Along each side of our autoclave's cabinet, the side skin meets the top cover in a horizontal seam with a 2 mm gap. We want a rail behind it that closes the view inside and keeps the two thin edges in line when someone presses there with 50 N while wiping. Two per machine makes 600 a year.

Take the seam's middle, on the skins' inner face, as datum. The side skin, of 1.2 mm steel, ends 1 mm below it and the cover starts 1 mm above. The rail goes on the side skin first; the cover is then lowered past its outside.

Lengthwise there is room from 52 to 636 mm behind the cabinet's front face, between the returns of the front and rear panels. On the left, at 540 mm, a cross wall comes within 7.8 mm of the skin. It has a notch, 12 to 24 mm below the seam, where the side of the water tank leaves 15.8 mm. The tank stands that far from the left skin all the way from 6 to 550 mm.

A plain angle does this: one leg covers the gap, the other makes it stiff. It is 1.2 mm DC01, laser cut, bent once, spot welded to the side skin and powder coated.

The upright leg is 30 mm high. It stands 12 mm above the seam's middle, so 11 mm lies behind the cover, and reaches 18 mm below, which leaves 17 mm of overlap for the welds.

The other leg points 14 mm inward. With it the section has about 740 mm⁴ against a sideways push, where the flat strip would have 30 x 1.2³ / 12 = 4.3. Held only at its ends, the rail gives 50 x 576³ / (48 x 210,000 x 740) = 1.3 mm under the hand. This leg sits at the very bottom, where it passes through the cross wall's notch. It stays 15.8 - 14 = 1.8 mm off the water tank, and the hand takes up 1.3 mm of that.

At 576 mm long, the rail stays about 4 mm clear of the panel returns at both ends.

The part in build123d (millimetres):

```python
"""Seam rail. The origin is on the seam's middle and the skins' inner face, 344 mm behind the cabinet's front face; x points outward, z up."""

from build123d import *

X, Y, Z = Vector(1, 0, 0), Vector(0, 1, 0), Vector(0, 0, 1)


def at(x, y, z, way=Z, across=None):
    """A place whose z axis points along way."""
    return Plane((x, y, z), x_dir=across or (Y if abs(way.X) == 1 else X), z_dir=way).location


DEPTH = 660
SKIN = 1.2
SEAM_LAP = 12


def strip(place, path, t, width, radius=None):
    """Bent sheet that lies to the left of path, extruded from place."""
    steps = [(Vector(b) - Vector(a)).normalized() for a, b in zip(path, path[1:])]
    lefts = [a.cross(b).Z > 0 for a, b in zip(steps, steps[1:])]
    other = [Vector(p) + Z.cross(a + b) * t / (1 + a.dot(b)) for p, a, b in zip(path, steps[:1] + steps, steps + steps[-1:])]
    with BuildSketch(place) as section:
        Polygon(*path, *other[::-1], align=None)
        for near, far, left in zip(path[1:], other[1:], lefts):
            for corner, outside in ((near, left), (far, not left)):
                fillet(section.vertices().sort_by_distance(corner)[0], (radius or t) + t * outside)
    extrude(section.sketch, width, dir=Plane(place).z_dir)


with BuildPart() as part:
    strip(at(0, DEPTH / 2 - 42, 0, -Y), [(-14, -SEAM_LAP - 6), (0, -SEAM_LAP - 6), (0, SEAM_LAP)], SKIN, DEPTH - 84)

result = part.part
```
